A round pressure gauge of 0.15 kg sits in a 62.5 mm hole in a 1 mm front panel, its bezel outside, and this clamp holds it from behind with about 30 N so that it neither turns nor rattles. Measured from the panel's inner face along the gauge's axis, the case is 62 mm across and ends at 25 mm; an M14 x 1.5 stem goes on from there and carries a nut 21 mm across flats and 7 mm thick; at 37 mm a pipe fitting's swivel nut begins. The place is warm and sometimes damp, and 2,000 are needed a year.

The clamp has to bridge the case, stand on the panel and let the stem's nut pull against it. A strap bent to a U does all three: 24 mm wide, 76 mm across outside, with a 14.5 mm hole for the stem. Its feet stand 73 mm apart inside, about 5 mm outside the edge of the panel's hole.

The height is tight. The legs are 27.5 mm long inside, which leaves 2.5 mm behind the case, so the nut draws on the panel and not on the gauge's back. With 1.5 mm of strap and 7 mm of nut the stack ends at 36 mm, 1 mm short of the pipe fitting.

Stainless 304 of 1.5 mm is enough for a light hold. Beside the hole only 9.5 mm of width remains, and 15 N a leg on a 28 mm arm gives about 120 MPa there. So the nut is only nipped up. The strap is laser-cut and bent twice, with no tool of its own.

CAD program (CadQuery, mm):

```python
"""Gauge clamp, feet up: the nut bears on z = 0, and the feet meet the panel's inner face at z = 29."""

import cadquery as cq

CLAMP_SPAN, CLAMP_W, CLAMP_T, CLAMP_H, CLAMP_HOLE = 76, 24, 1.5, 27.5, 14.5


def block(span, height, radius):
    """A block standing on XY, its two lower edges along Y rounded."""
    return (
        cq.Workplane("XY")
        .box(span, CLAMP_W, height, centered=(True, True, False))
        .faces("<Z")
        .edges("|Y")
        .fillet(radius)
    )


# a sheet, bent at an inner radius of one thickness
inside = block(CLAMP_SPAN - 2 * CLAMP_T, CLAMP_H, CLAMP_T).translate((0, 0, CLAMP_T))

result = (
    block(CLAMP_SPAN, CLAMP_H + CLAMP_T, 2 * CLAMP_T)
    .cut(inside)
    .faces("<Z")
    .workplane(origin=(0, 0, 0))
    .hole(CLAMP_HOLE)
)
```
